Eight of these rollers press the lower runs of a washing robot's two rubber tracks onto the glass, which makes 2,400 a year. Each turns at about 140 rpm in water and grit on a fixed axle, whose centre stands 22.5 mm above the tips of the belt's teeth and at least 62 mm from the next; the belt is 70 mm wide, with 2.5 mm teeth and, along its middle, a V guide 13 mm wide at its root, 8 mm high and with 20° flanks. Two aluminium bearing cups, knurled to 28 mm and 8 mm long, are pressed in from the ends with their inner faces 54 mm apart, and at a panel edge one roller may carry 200 N.

The axle's height sets the diameter: 45 mm, which leaves at least 17 mm to the next roller. The roller runs on the tips of the teeth and must let the guide pass.

I turn it from acetal rod. Acetal doesn't corrode and slides well on the guide. Its wall is up to 10.5 mm thick, which would sink if it were moulded solid.

- It is 74 mm wide, 2 mm more than the belt on each side, with 1.5 mm chamfers.
- The groove is 6 mm deep and leaves the guide 0.5 mm of play. Under it 4.5 mm of wall remains over the 24 mm bore.
- The seats are 27.91 mm across and 10 mm deep, so each cup presses against a shoulder and ends 2 mm inside the face. The knurl keeps it from turning when the acetal is warm.

Each half is turned in its own chucking; the groove comes last, because it thins the middle.

The part in CadQuery (millimetres):

```python
"""Road roller."""

from math import radians, tan
import cadquery as cq

LEAD_IN = 0.5
GRIP = 0.09  # by which a seat or peg in plastic, a seal or a push-in fitting's collet is tight
TOOTH_H = 2.5
GUIDE_W, GUIDE_H, GUIDE_FLANK, GUIDE_PLAY = 13, 8, 20, 0.5  # the belt's K13 V guide runs in a groove of every wheel and roller
WHEEL_W = 74
HUB_L = 70
KNURL_D = 28
CUP_L = 8
ROLLER_D, ROLLER_BORE = 45, 24


def guide_half(depth, play=0):
    """Half the width of the guide or, with play, of its groove, so far from the belt's back."""
    return GUIDE_W / 2 + play - depth * tan(radians(GUIDE_FLANK))


def guide_section(base, play=0, beyond=1.5):
    """Points (r, z) of the guide or its groove, where the belt's back lies at radius base."""
    half = [(base - depth, guide_half(depth, play)) for depth in (GUIDE_H + play, -beyond)]
    return half + [(r, -z) for r, z in half[::-1]]


WHEEL_SEAT, WHEEL_SEAT_Z = KNURL_D - GRIP, HUB_L / 2 - CUP_L
SEAT_DEPTH = WHEEL_W / 2 - WHEEL_SEAT_Z
ROLLER_BASE = ROLLER_D / 2 + TOOTH_H

groove = (
    cq.Workplane("XZ")
    .polyline(guide_section(ROLLER_BASE, GUIDE_PLAY))
    .close()
    .revolve(360, (0, 0, 0), (0, 1, 0))
)

roller = (
    cq.Workplane("XY")
    .circle(ROLLER_D / 2)
    .extrude(WHEEL_W / 2, both=True)
    .faces("<Z or >Z")
    .edges()
    .chamfer(1.5)
    .faces(">Z")
    .workplane()
    .cboreHole(ROLLER_BORE, WHEEL_SEAT, SEAT_DEPTH)
    .faces("<Z")
    .workplane()
    .hole(WHEEL_SEAT, SEAT_DEPTH)
    .faces("<Z or >Z")
    .edges(cq.selectors.RadiusNthSelector(0))
    .chamfer(LEAD_IN)
    .cut(groove)
)

result = roller
```
